In a servo's four-stage reducer, this gear takes drive from a small pinion and passes it to the output wheel. Lengths are in mm from the gear-side face of the rear bush, forward.

- Bushes: bronze, bore 1.5, length 2.2; faces at 0 and 7.8. There is 0.5 of room behind the rear one; the front one is blind.
- Driving pinion: module 0.25, 9 teeth, shift +0.5, axis 5.5 away, teeth from 3.9 to 6.4; ratio 35:9. Its own larger wheel, 8.98 over its tips, runs from 6.4 to 7.4.
- Output wheel: module 0.3, 39 teeth, shift -0.3, axis 7.65 away, teeth from 0.3 to 3.6; ratio 39:12.
- The two axes stand 77 degrees apart, seen from this one.
- Output shaft: 5.9 diameter.
- Peak torque 0.21 N m, with 103 N passed on to the output wheel; 510 rpm, greased, both directions.
- Low play matters. 50,000 a year.

The peak loads are high for such small teeth, so the gear is steel, case-hardened. Wheel, pinion and shaft are one metal injection moulding: no joint has to carry 0.21 N m, and no fine teeth have to be cut.

The 12-tooth pinion is 3.8 mm long and covers the output wheel's full face. The 35-tooth wheel is 2.0 mm wide and 8.98 mm over its tips, which leaves at least 0.2 mm to the output shaft and 0.4 mm to the wheel in front. The 1.8 mm shaft passes that wheel's tips with 0.11 mm to spare. The 35-tooth wheel's teeth are thinned by 0.02 mm for backlash.

The rear bush takes up to 95 N: 76 N from the pinion and 19 N from the wheel, if they line up. On the 1.485 mm journal, 1.18 mm from the bush's middle to the shoulder, that gives about 350 MPa in bending, which the hardened steel bears. That leaves out the notch: in a sharp corner at the shoulder, the stress would have no sure limit. So the journals' corners at the shoulders have a radius of 0.05 mm, which the bushes' 0.05 mm chamfers clear; the stress in the rear corner is about twice the nominal, or 700 MPa, which the hardened surface still bears.

The journals are ground after hardening, by a wheel dressed to the corners' radius, and run with 0.015 mm of play. The shaft's 1.8 mm shoulders bear on the bushes, with 0.08 mm of float at each end.

The part in CadQuery (millimetres):

```python
"""Third gear. z = 0 is the pinion's rear end, 0.2 in front of the rear bush's gear-side face, and +z runs forward.
The depths in the constants count from the servo's rear instead, where that face lies at 12.5."""

import math
import cadquery as cq

LEAD_IN = 0.3
BREAK = 0.1
FINE_LEAD_IN = 0.2  # where a wall or journal is too thin for the full one
FRONT_JOINT_Z = 18.6
STAGES = [(0.2, 9, 42, 0.5), (0.2, 9, 44, 0.5), (0.25, 9, 35, 0.5), (0.3, 12, 39, 0.3)]
PRESSURE_ANGLE = 20
PINION_ADDENDUM, WHEEL_ADDENDUM, DEDENDUM, RACK_TIP_R = 0.9, 0.95, 1.25, 0.38  # in modules; the wheels' short tips clear the pinions' roots
BACKLASH = [0.06, 0.03, 0.02, 0.02]  # off each wheel's teeth, most where the motor's fits set the centres; with the journals' play, 0.65 degrees at the output
GEAR_DEPTHS = [(18.8, 20.3, 21.0), (16.4, 18.9, 19.9), (12.7, 16.5, 18.5)]  # the pinion's end, the wheel's rear face, its front face
NECKS_D = [1.4, 1.6, 1.8]  # the shafts between teeth and journals; their shoulders bear on the bushes
BUSHES = [(1.0, 2.0, 1.0), (1.2, 2.2, 1.2), (1.5, 2.5, 2.2)]  # bore, outside, length
BUSH_FACES_Z = [(FRONT_JOINT_Z, 21.3), (16.2, 21.3), (12.5, 20.3)]  # of the rear bush and of the front one, toward the gear
JOURNAL_PLAY, END_PLAY, BUSH_EDGE = 0.015, 0.08, 0.05  # on the diameter; at each shoulder; the bushes' chamfer
JOURNAL_SHORT = END_PLAY + BUSH_EDGE  # of a blind bush's far end, so that the shoulder bears first
JOURNALS_PAST = [-JOURNAL_SHORT, LEAD_IN, LEAD_IN]  # how far the rear journals reach past their bushes; the first gear's stops short of its bush's end
JOURNAL_CORNER_R = 0.05  # where the journals meet their shoulders, against the notch; the bushes' chamfer clears it


def polar(radius, angle):
    return radius * math.cos(math.radians(angle)), radius * math.sin(math.radians(angle))


def rear_end_z(k):
    """Where the shaft of compound gear k begins."""
    return BUSH_FACES_Z[k][0] - BUSHES[k][2] - JOURNALS_PAST[k]


def turned(*corners):
    """A half section through (diameter, z) corners, revolved about Z."""
    return cq.Workplane("XZ").polyline([(d / 2, z) for d, z in corners]).close().revolve(360, (0, 0), (0, 1))


def gear_outline(z, module, teeth, shift, addendum, thinned):
    """Involute teeth at depth z with the full, rounded roots that the basic rack generates, the first one on +x."""
    alpha, pitch, step = math.radians(PRESSURE_ANGLE), module * teeth / 2, 360 / teeth
    base, tip, corner = pitch * math.cos(alpha), pitch + module * (shift + addendum), module * RACK_TIP_R
    half_tooth = (module * (math.pi / 2 + 2 * shift * math.tan(alpha)) - thinned) / (2 * pitch) + math.tan(alpha) - alpha
    # the middle of the rack's rounded corner: inside the pitch line, and beside the middle of the gap
    deep = module * (DEDENDUM - shift) - corner
    aside = module * (math.pi / 4 - DEDENDUM * math.tan(alpha)) - corner * (1 - math.sin(alpha)) / math.cos(alpha) + thinned / 2

    def root(normal):
        rolled = deep / math.tan(normal)
        x, y = rolled + corner * math.cos(normal), pitch - deep - corner * math.sin(normal)
        return math.hypot(x, y), step / 2 - math.degrees(math.atan2(x, y) - (rolled - aside) / pitch)

    def involute(roll):
        return base * math.hypot(1, roll), math.degrees(half_tooth - roll + math.atan(roll))

    first, last = (math.sqrt((radius / base) ** 2 - 1) for radius in (root(alpha)[0], tip))
    flank = [involute(first + (last - first) * math.sqrt(k / 4)) for k in range(5)]
    gap, rounding = (root(math.pi / 2)[0], step / 2), root(2 * alpha)
    outline = cq.Workplane("XY", origin=(0, 0, z)).moveTo(*polar(gap[0], -gap[1]))
    for middle in (k * step for k in range(teeth)):
        up = [polar(r, middle - a) for r, a in flank]
        down = [polar(r, middle + a) for r, a in reversed(flank)]
        outline = (
            outline.threePointArc(polar(rounding[0], middle - rounding[1]), up[0])
            .spline(up[1:], includeCurrent=True)
            .threePointArc(polar(tip, middle), down[0])
            .spline(down[1:], includeCurrent=True)
            .threePointArc(polar(rounding[0], middle + rounding[1]), polar(gap[0], middle + gap[1]))
        )
    return outline.close()


def pinion_outline(stage, z):
    module, teeth, _, shift = STAGES[stage]
    return gear_outline(z, module, teeth, shift, PINION_ADDENDUM, 0)


def wheel_outline(stage, z):
    module, _, teeth, shift = STAGES[stage]
    return gear_outline(z, module, teeth, -shift, WHEEL_ADDENDUM, BACKLASH[stage])


def pinion_tip_d(stage):
    module, teeth, _, shift = STAGES[stage]
    return module * (teeth + 2 * (shift + PINION_ADDENDUM))


def wheel_tip_d(stage):
    module, _, teeth, shift = STAGES[stage]
    return module * (teeth + 2 * (WHEEL_ADDENDUM - shift))


def edge_off(diameter, z, inward, size):
    """The ring that chamfers the tips of teeth at depth z; inward is 1 if the teeth run forward from there."""
    return turned((diameter - 2 * size, z), (diameter + 2 * size, z), (diameter + 2 * size, z + 2 * inward * size))


def journal_spans(k):
    """From where to where the rear journal and the front one run, measured from the pinion's end."""
    start, (rear, front), long = GEAR_DEPTHS[k][0], BUSH_FACES_Z[k], BUSHES[k][2]
    return (rear_end_z(k) - start, rear + END_PLAY - start), (front - END_PLAY - start, front + long - JOURNAL_SHORT - start)


k = 2

start, step, end = GEAR_DEPTHS[k]
(first, rear), (front, last) = journal_spans(k)
journal, neck = BUSHES[k][0] - JOURNAL_PLAY, NECKS_D[k]

wheel = wheel_outline(k, step - start).extrude(end - step).cut(edge_off(wheel_tip_d(k), step - start, 1, BREAK))
pinion = pinion_outline(k + 1, 0).extrude(step - start).cut(edge_off(pinion_tip_d(k + 1), 0, 1, BREAK))
shaft = (
    turned((0, first), (journal - 2 * FINE_LEAD_IN, first), (journal, first + FINE_LEAD_IN), (journal, rear), (neck, rear),
           (neck, front), (journal, front), (journal, last - FINE_LEAD_IN), (journal - 2 * FINE_LEAD_IN, last), (0, last))
    .edges("%CIRCLE")
    .filter(lambda e: abs(e.radius() - journal / 2) < 0.001 and rear - BREAK < e.Center().z < front + BREAK)
    .fillet(JOURNAL_CORNER_R)
)

result = wheel.union(pinion).union(shaft)
```
